A silicone wiper blade, 3 mm thick and 1,192 mm long, must be held evenly against the face of an aluminium profile of the same length. M5 nuts sit in the profile's lowest slot, eight of them at 168 mm pitch about the middle, and the blade has upright slots there so that it can be lowered as it wears; from the slot's centre line the profile ends 10 mm below, a motor cover begins 9.5 mm above, and mounting feet 11 mm above. The glass pushes the blade with up to 25 N per metre, water and grit run over everything, hands reach here to change blades, and 300 are needed a year.

Screw heads alone would pinch soft silicone at 22 points and let it wave between them. A flat strip over the whole 1,192 mm spreads the clamping. It is laser cut from 2 mm 5052 and powder coated.

The load is small: 25 N/m over a pitch of 0.056 m is 1.4 N a screw. The strip's stiffness has only to carry the clamping from one screw to the next, but over the 168 mm between the eight nuts it couldn't. Even a light 0.02 MPa on the blade, 0.36 N/mm, would bow it by 0.36 x 168^4 / (384 x 70,000 x 12) = 0.9 mm between screws, and squeezes the silicone by only about 0.03 mm. The blade would be pinched at the screws and loose midway. So the strip has 22 holes at a pitch of 56 mm, where the bow is 0.01 mm. Every third hole meets one of the eight nuts. For the others, the blade's designer is asked for 14 more upright slots, and the profile's designer for 14 more M5 nuts in the lowest slot, all at the same 56 mm pitch.

It is 18 mm wide, 9 mm each side of the screws. So it stays 0.5 mm below the motor cover and 1 mm above the profile's lower edge, where the blade starts to bend.

The holes are round, 5.5 mm, since the blade's own slots give the adjustment. The last ones lie 8 mm from the ends, so the blade's corners are held too. Corners are rounded to 2 mm, and both faces have a 0.3 mm chamfer that cuts neither hand nor silicone.

CAD program (CadQuery, mm):

```python
"""Squeegee strip."""

import cadquery as cq

SHEET = 2
EDGE_BREAK = 0.3  # on plates and covers that a hand meets and the tumbler can't take
HEAD_HALF = 600
END_T = 4
END_IN = HEAD_HALF - END_T
STRIP_XS = [56 * (k - 10.5) for k in range(22)]  # so close that the strip hardly bows between screws
STRIP_W = 18
CLEAR = {3: 3.4, 4: 4.5, 5: 5.5, 6: 6.6, 8: 9}


def make_squeegee_strip():
    return (
        cq.Workplane("XY")
        .box(2 * END_IN, STRIP_W, SHEET, centered=(True, True, False))
        .edges("|Z")
        .fillet(2)
        .faces("|Z")
        .edges()
        .chamfer(EDGE_BREAK)
        .faces(">Z")
        .workplane(origin=(0, 0, SHEET))
        .pushPoints([(x, 0) for x in STRIP_XS])
        .hole(CLEAR[5])
    )


result = make_squeegee_strip()
```
